- Carries one steered front wheel of a camera crane's dolly, out from the central column.
- All distances run along the arm from the column's axis.
- Four arms meet at right angles round the axis and must not touch each other.
- Square plates lie above and below, 90 mm apart, and cover the arm out to 199 mm. An M12 bolt in a 20 mm sleeve clamps them at 180 mm. The arm is welded to the lower plate.
- At 465 mm an M8 bolt in a 12 mm sleeve hangs the steering's cross bar.
- At 547 mm the arm ends on the flat of the kingpin's boss, 50 mm wide and 90 mm high, and is welded to it. The kingpin's axis is at 570 mm.
- Worst load: 1.3 kN upward at the tyre, half the crane's weight. The tyre stands 136 mm out from the kingpin's axis, at 25° to 68° to the arm as it steers.
- Needed: 80 a year.

This is a cantilever. Its load acts up to 390 + 136 × cos 25° = 513 mm beyond the clamping bolt, so the bending moment is 1.3 × 0.513 = 0.67 kN m.

A 50 × 90 mm box section with 2 mm walls matches the boss's flat and the gap between the plates. At the bolt the 20.5 mm holes weaken the top and bottom walls. The stress there is about 71 MPa, low for S235. The closed section also takes the twist from the tyre's offset.

The arm is sawn square at both ends, 517 mm long. It starts 30 mm from the axis, which keeps the corners of neighbouring arms apart.

The two pairs of holes are 20.5 and 12.5 mm, to pass the sleeves with 0.5 mm of play. The sleeves take the bolts' clamping force, which would otherwise crush the thin walls.

The part in CadQuery (millimetres):

```python
"""Front arm."""

import cadquery as cq

JACK_R = 570
ARM_W = 50
ARM_H = 90
ARM_WALL = 2
ARM_START = 30
BOLT_SLEEVE, CROSS_SLEEVE = (20, 14), (12, 9)  # (outside, bore)
BASE_BOLT_R = 180
BOSS_FLAT = 23
CROSS_BOLT_R = 465


def holes(d, x):
    """An upright cutter through the whole arm at x."""
    return cq.Workplane("XY").center(x, 0).circle(d / 2).extrude(ARM_H, both=True)


def make_rear_arm():
    length = JACK_R - BOSS_FLAT - ARM_START
    section = cq.Workplane("YZ", origin=(ARM_START, 0, 0))
    bore = (
        section.rect(ARM_W - 2 * ARM_WALL, ARM_H - 2 * ARM_WALL)
        .extrude(JACK_R)
        .edges("|X")
        .fillet(ARM_WALL)
    )
    return (
        section.rect(ARM_W, ARM_H)
        .extrude(length)
        .edges("|X")
        .fillet(2 * ARM_WALL)
        .cut(bore)
        .cut(holes(BOLT_SLEEVE[0] + 0.5, BASE_BOLT_R))
    )


arm = make_rear_arm().cut(holes(CROSS_SLEEVE[0] + 0.5, CROSS_BOLT_R))

result = arm
```
